A gas line must link a valve manifold to the top of an adsorption tower. Both ends go 16 mm deep into cutting-ring fittings for 22 mm tube (ISO 8434-1, 22L), whose nuts need straight tube. Take the manifold end as datum, with x right, y rearward and z up: the tube leaves it along +y, and ends at (157, 89, 122) pointing straight up. The elbow there is lifted off upward when the tower is opened, so that end must stand upright. On its way across, the tube must pass over the nitrogen tank's sample line, a 6 mm hose that leaves its fitting at (137, 82, -17) along -x. The rest of the circuit has an 18 mm bore. Dry nitrogen and air pass at up to 1.1 MPa, rising and falling every 112 s. 150 are needed a year.

Two bends are enough. The tube runs 89 mm rearward, turns right through 90° and climbs 35 mm on its way across, over the sample line, then turns upright through 77°.

I use annealed 304 tube, 22 x 2 mm. It gives the 18 mm bore, suits the cutting rings, and at 1.1 MPa sees only 1.1 x 20 / (2 x 2) = 5.5 MPa of hoop stress.

Both bends have a centreline radius of 44 mm, twice the tube's diameter, formed over a mandrel so that the bore stays round. The same radius for both means one bending tool.

What the bends leave straight is 45 mm at the manifold end and 52 mm at the upper end. Each takes the 16 mm insertion and leaves at least 29 mm for the nut to slide back. The developed length is about 307 mm.

The part in FreeCAD (millimetres):

```python
"""Upper pipe B."""

import math
import FreeCAD as App
import Part
from FreeCAD import Vector

TUBE, TUBE_BORE, TUBE_R = 22, 18, 44
STOP = 28
TOWER_B = (107, 465)
FLANGE_T = 22
FLANGE_Z = 1378
LID_Z = FLANGE_Z + FLANGE_T
VALVE_STOP = 33
RACK_X, RUNG_MID, STUB_L, RISER_Y = -50, -365, 54, -138  # a stub leaves both its nuts room to run off their threads
HIGH_Z = 840  # bottom header of the upper manifold
VALVE_OFF = STOP + STUB_L + VALVE_STOP
RUNG_L = 4 * VALVE_OFF
RUNG_PITCH = 2 * STOP + STUB_L
RUNG_Y = [RUNG_MID + k * RUNG_PITCH for k in (-1, 0, 1)]
TOP_PIPE_Z = LID_Z + FLANGE_T + STOP


def rounded(points, radii):
    """Lines through the points, with an arc at each inner point."""
    edges, last = [], points[0]
    for before, corner, after, r in zip(points, points[1:], points[2:], radii):
        a, b = (before - corner).normalize(), (after - corner).normalize()
        half = a.getAngle(b) / 2
        start, end = corner + a * (r / math.tan(half)), corner + b * (r / math.tan(half))
        crest = corner + (a + b).normalize() * (r / math.sin(half) - r)
        edges += [Part.makeLine(last, start), Part.Arc(start, crest, end).toShape()]
        last = end
    return [*edges, Part.makeLine(last, points[-1])]


TAIL_Y = RUNG_Y[2] + STOP
RISER_B_Z = 1335  # over the nitrogen tank's sample line
# corner points of the pipe, from one tube end to the other
ROUTE = [(RACK_X, TAIL_Y, HIGH_Z + RUNG_L), (RACK_X, RISER_Y, HIGH_Z + RUNG_L), (TOWER_B[0], RISER_Y, RISER_B_Z), (TOWER_B[0], RISER_Y, TOP_PIPE_Z - STOP)]

points = [Vector(*p) - Vector(*ROUTE[0]) for p in ROUTE]
path = Part.Wire(rounded(points, [TUBE_R] * len(points)))


def sweep(diameter):
    """Solid rod of the given diameter along the path."""
    profile = Part.Wire(Part.makeCircle(diameter / 2, points[0], points[1]))
    return path.makePipeShell([profile], True, False)


result = sweep(TUBE).cut(sweep(TUBE_BORE))
Part.show(result)
```
